Design the upright bar on the pivot side of a framed cabinet door, 437 mm high and 15 thick. Two cross rails join it at top and bottom with tongues 4 thick, 30 wide and 9.6 long, and a 4 mm panel enters it just as deep between them, all in the middle of the thickness. The door's axis lies 23 from the bar's outer edge, also at mid-thickness: at the bottom a 6 x 60 steel pin stands out 7 and stays put, while at the top another stands out 13 and must sink flush, on a spring 4.5 across that is 25 long with the pin out and may be pressed to 12. A person leaning on the open door loads each pin sideways with 310 N. The bar should serve left and right doors, 20,000 a year.

The width follows from the pins. From the outer edge it is 23 to the axis, 3.1 to the side of the larger hole, 3.9 of solid board and a groove 10 deep, which makes 40. The bar is MDF, sawn, grooved, bored, glued up with the rest of the door and painted.

One groove 4.2 wide takes tongues and panel alike, and leaves cheeks of 5.4. The lower hole is 5.9 across and 53 deep, so the pin presses in. The upper is 6.2 for 60 mm, where the pin slides, then 5.2 down to 72 for the spring. The step stops the pin flush with the bar's end while the spring still has 12 mm.

The section is the same front and back, so half a turn makes it fit the other door. The weak spot is the 4.4 mm of MDF beside the upper hole. I estimate that it splits at 420 to 520 N, which needs a test.

The model, in CadQuery:

```python
"""Hinge stile."""

import cadquery as cq

BOARD = 15
EASE = 1
FLOOR_Z = 58
SHELF_Z = 517
GAP, TOP_GAP, FRAME, DOOR_T = 2, 4, 40, 15  # the loaded shelf creeps about 2 into the top gap
PIVOT_IN = 25
BUSH_FLANGE = 3
BUSH_HOLE_DEPTH = 9
PIN_L = 60
PIN_HOLE = 5.9
PIN_OUT = 7
SLIDE_HOLE, SPRING_HOLE = 6.2, 5.2  # the upper pin slides on a spring, and stops flush on the step between them
SPRING_L = 25
PIN_LIFT = TOP_GAP + BUSH_HOLE_DEPTH
PIN_DEPTH, SPRING_DEPTH = PIN_L - PIN_OUT, PIN_L - PIN_LIFT + SPRING_L
TENON, FRAME_GROOVE = 10, 4.2
DOOR_Z = FLOOR_Z + BOARD + BUSH_FLANGE
DOOR_H = SHELF_Z - TOP_GAP - DOOR_Z
HEEL = PIVOT_IN - GAP
PIN_X = HEEL - FRAME / 2  # from the middle of the hinge stile


def frame_bar(length):
    """What stiles and rails share; the groove opens toward +x."""
    groove = cq.Workplane("XY").box(2 * TENON, FRAME_GROOVE, length).translate((FRAME / 2, 0, 0))
    return cq.Workplane("XY").box(FRAME, DOOR_T, length).edges("|Z").chamfer(EASE).cut(groove)


bottom = cq.Workplane("XY", origin=(PIN_X, 0, -DOOR_H / 2))
top = cq.Workplane("XY", origin=(PIN_X, 0, DOOR_H / 2))

result = (
    frame_bar(DOOR_H)
    .cut(bottom.circle(PIN_HOLE / 2).extrude(PIN_DEPTH))
    .cut(top.circle(SLIDE_HOLE / 2).extrude(-PIN_L))
    .cut(top.circle(SPRING_HOLE / 2).extrude(-SPRING_DEPTH))
)
```
